- Function: carry a crossbar, on which two control-cable sheaths push, in front of a flat arm link.
- Datum: the clamp screw's axis where it meets the link's front face. The link is 20 mm wide and 6 mm thick.
- Crossbar: flat back, 14 mm in front of the link, 10 mm high and centred on the screw. It is located by two 3 mm dowels 13.5 mm either side of the screw.
- Clamp: one M3 screw through crossbar, this part and link, tightened to 3.2 kN.
- A bracket's tongue, 20 mm wide and 2 mm thick, slides down the link's face to 6.5 mm above the screw and must be held there.
- Peak loads, both towards the elbow: 455 N at 23 mm in front of the link and 29 mm to one side; 90 N at 19 mm in front and 46 mm to the other side.
- Indoor use. 20 a year.

Two moments decide this block. The forward one tries to roll it over its lower edge, which lies 5 mm below the screw: (455 × 23 + 90 × 19) / 5 = 2.4 kN on the screw. The 3.2 kN preload covers that, so the block can't roll over. The joint doesn't stay wholly shut, though: the pressure moves 12,175 / 3,200 = 3.8 mm down from the screw, on a seat only 9.5 mm high, and at peak load the seat's upper edge eases off the link by a hair.

The other moment twists the crossbar: 455 × 29 − 90 × 46 = 9,055 N mm. On dowels 27 mm apart that is 335 N each, and the direct push adds 273 N: 86 MPa in shear. The dowels are pressed 5 mm deep into reamed holes. Two cheeks, 3.5 mm deep and 20.4 mm apart, straddle the link and stop the block from turning on it.

A pocket 2.3 mm deep starts 4.5 mm above the screw and traps the bracket's tongue with 0.3 mm to spare, so that end needs no fastener of its own.

At this volume it is milled from 6061 bar, back first, with the dowel holes reamed. The block is 36 × 19 × 17.5 mm.

The model, in CadQuery:

```python
"""Saddle. The brief's datum lies at (0, BAR_Y, LINK_FRONT); +y runs away from the elbow, +z out from the link's front."""

import cadquery as cq

CLEAR = {2.2: 2.4, 3: 3.4, 4: 4.5, 5: 5.5}  # clearance holes
PIN_PRESS = 0.02
HOUSING_BACK = -12
LINK_SUNK = 1
LINK_W = 20
BAR_H = 10
BAR_Y = 120.5
BAR_BACK = 3
DOWEL_X = 13.5
DOWEL_D = 3
DOWEL_DEPTH = 5
SADDLE_W, SADDLE_H, SADDLE_R, SADDLE_NOTCH, SADDLE_CHEEK = 36, 19, 5.5, 5, 3.5
BRACKET_T = 2
BRACKET_FROM = 127
TONGUE_PLAY = 0.3  # of the bracket's lower end under the saddle
LINK_PLAY = 0.4
LINK_FRONT = HOUSING_BACK + LINK_SUNK

BAR_BOTTOM = BAR_Y - BAR_H / 2
SADDLE_BACK, SADDLE_CHANNEL = LINK_FRONT - SADDLE_CHEEK, LINK_W + LINK_PLAY
TONGUE_ROOF = LINK_FRONT + BRACKET_T + TONGUE_PLAY

saddle_notch = (
    cq.Workplane("XY", origin=(0, BAR_BOTTOM + SADDLE_H, SADDLE_BACK))
    .slot2D(18, SADDLE_NOTCH, 90)
    .extrude(BAR_BACK - SADDLE_BACK)
)

tongue_pocket = (
    cq.Workplane("XY", origin=(0, BRACKET_FROM - 2, SADDLE_BACK))
    .box(SADDLE_CHANNEL, SADDLE_H, TONGUE_ROOF - SADDLE_BACK, centered=(True, False, False))
    .edges("|Z")
    .fillet(2.5)
)

link_channel = cq.Workplane("XY", origin=(0, BAR_Y, LINK_FRONT - 10)).box(
    SADDLE_CHANNEL, 4 * SADDLE_H, 10, centered=(True, True, False)
)

saddle = (
    cq.Workplane("XY", origin=(0, BAR_BOTTOM, SADDLE_BACK))
    .box(SADDLE_W, SADDLE_H, BAR_BACK - SADDLE_BACK, centered=(True, False, False))
    .edges("|Z and >Y")
    .fillet(SADDLE_R)
    .cut(saddle_notch)
    .cut(tongue_pocket)
    .cut(link_channel)  # its cheeks straddle the link
    .faces(">Z")
    .workplane(origin=(0, BAR_Y, BAR_BACK))
    .pushPoints([(0, 0)])
    .hole(CLEAR[3])
    .faces(">Z")
    .workplane(origin=(0, BAR_Y, BAR_BACK))
    .pushPoints([(-DOWEL_X, 0), (DOWEL_X, 0)])
    .hole(DOWEL_D - PIN_PRESS, DOWEL_DEPTH)
)

result = saddle
```
